Each of the four wheels of a pool robot needs a holder. The front and rear ones swivel for steering; the two at the sides are locked. Datum: the swivel axis at the ceiling of its well in the hull, z down.

The well is 48.6 mm across and 3 mm deep. Above it a bush, 8.95 mm bore, runs up 8.5 mm; a screw and washer hold the holder from its far end. A slot or hole in the ceiling, 15 mm off axis, takes a 5 mm peg and limits or locks the swing. A rubber ring, 14 mm bore and 2 mm cord, round the stem must be squeezed to give friction.

The wheel is 45 mm across and 20.8 mm over its hub, with its axle at z 32.5, square to the line from axis to peg. The axle pin is 6.6 mm thick with a 5.6 mm neck at one end. It measures 30.5 mm from head to barb, and the barb closes to pass a 5.8 mm hole. Set down hard on one wheel, the flooded robot puts 90 N on it. Chlorinated water; 200,000 a year.

At 200,000 a year this is an injection moulding in ABS, with two side slides for the axle holes.

Two cheeks, 4.7 mm thick at the root and 30.6 mm over the outside, straddle the hub with 0.2 mm a side at the root and more at the axle. One hole is 6.8 mm for the pin's shank, the other 5.8 mm for its neck, so the barb locks behind the smaller one. If one cheek took all 90 N, the bearing stress would be 90 / (5.6 x 4.1), about 4 MPa, which ABS carries easily.

The base is a 42 mm disc with its sides cut to 31 mm. An annular groove in it leaves 1.6 mm up to the well's ceiling, which squeezes the 2 mm ring by a fifth. The 8.5 mm stem turns in the bush with about 0.2 mm a side and has a 2.3 mm pilot for a thread-forming screw. The peg is moulded on, so one fork serves steered and locked places.

CAD program (FreeCAD, mm):

```python
"""Fork. Here z runs up along the swivel axis, and the well's ceiling is at z = 45.5 (WELL_Z)."""

import math
import FreeCAD as App
import Part
from FreeCAD import Vector

DRAFT, PIN_DRAFT = 1, 0.55
PILOT_D = 2.3
WELL_Z = 45.5
AXLE_D = 6.6
AXLE_NECK_D = 5.6
AXLE_Z = 13
FORK_D, FORK_W, CHEEK_T = 42, 30.6, 4.7
FORK_Z = 41
STEM_D, BUSH_Z = 8.5, 54
PEG_D = 5
PEG_R = 15
FRICTION_CORD, FRICTION_GAP = 2, 1.6  # the squeezed O-ring keeps the fork as set
FORK_RING_BORE = 14


def taper_inset(height, angle):
    return height * math.tan(math.radians(angle))


def block(u0, u1, v0, v1, z):
    """A rectangular wire at height z."""
    return Part.makePolygon([Vector(u0, v0, z), Vector(u1, v0, z), Vector(u1, v1, z), Vector(u0, v1, z),
                             Vector(u0, v0, z)])


def base_outline(z, inset=0):
    """The fork's disc with two flat sides, as a wire at height z."""
    r, x = FORK_D / 2 - inset, (FORK_W + 0.4) / 2 - inset
    y = math.sqrt(r**2 - x**2)
    a, b, c, d = Vector(x, -y, z), Vector(x, y, z), Vector(-x, y, z), Vector(-x, -y, z)
    return Part.Wire([
        Part.LineSegment(a, b).toShape(),
        Part.Arc(b, Vector(0, r, z), c).toShape(),
        Part.LineSegment(c, d).toShape(),
        Part.Arc(d, Vector(0, -r, z), a).toShape(),
    ])


base_top, collar, groove = WELL_Z - 0.4, FORK_RING_BORE / 2, WELL_Z - FRICTION_GAP

# The side view of the cheeks, with its lower corners rounded
corners = [(-14, FORK_Z), (-10.5, AXLE_Z - 10.3), (10.5, AXLE_Z - 10.3), (14, FORK_Z), (-14, FORK_Z)]
outline = Part.Face(Part.makePolygon([Vector(-FORK_W, y, z) for y, z in corners]))
outline = outline.extrude(Vector(2 * FORK_W, 0, 0))
lower_edges = [e for e in outline.Edges if e.BoundBox.XLength > FORK_W and e.CenterOfMass.z < AXLE_Z]
outline = outline.makeFillet(7.5, lower_edges)

cheeks = []
inset = taper_inset(FORK_Z, PIN_DRAFT)
for side in (-1, 1):
    x = side * (FORK_W - CHEEK_T) / 2
    top = block(x - CHEEK_T / 2, x + CHEEK_T / 2, -16, 16, FORK_Z)
    bottom = block(x - CHEEK_T / 2 + inset, x + CHEEK_T / 2 - inset, -16 + inset, 16 - inset, 0)
    cheeks.append(Part.makeLoft([bottom, top], True, True).common(outline))

base = Part.makeLoft([base_outline(FORK_Z, taper_inset(base_top - FORK_Z, DRAFT)), base_outline(base_top)], True, True)
fork = base.multiFuse(cheeks).removeSplitter()

# The stem, and round it the groove of the friction ring
fork = fork.cut(Part.makeCylinder(FORK_RING_BORE / 2 + 1.5 * FRICTION_CORD, FRICTION_GAP, Vector(0, 0, groove)))
fork = fork.multiFuse([
    Part.makeCylinder(collar, base_top - groove, Vector(0, 0, groove)),
    Part.makeCone(STEM_D / 2, STEM_D / 2 - 0.08, BUSH_Z - 0.4 - base_top, Vector(0, 0, base_top)),
    Part.makeCone(STEM_D / 2 - 0.08, STEM_D / 2 - 0.5, 0.4, Vector(0, 0, BUSH_Z - 0.4)),
    Part.makeCylinder(PEG_D / 2, 3, Vector(0, -PEG_R, base_top)),
]).removeSplitter()

recess = Part.makeCone(5, 5 - taper_inset(1.2, 10), 1.2, Vector(0, 0, FORK_Z))
pilot = Part.makeCone(PILOT_D / 2, PILOT_D / 2 - taper_inset(9.6, PIN_DRAFT), 9.6, Vector(0, 0, BUSH_Z), Vector(0, 0, -1))
axle = Part.makeCylinder((AXLE_D + 0.2) / 2, FORK_W, Vector(0, 0, AXLE_Z), Vector(-1, 0, 0))
axle_neck = Part.makeCylinder((AXLE_NECK_D + 0.2) / 2, FORK_W, Vector(0, 0, AXLE_Z), Vector(1, 0, 0))
for tool in (recess, pilot, axle, axle_neck):
    fork = fork.cut(tool)

result = fork.removeSplitter()
Part.show(result)
```
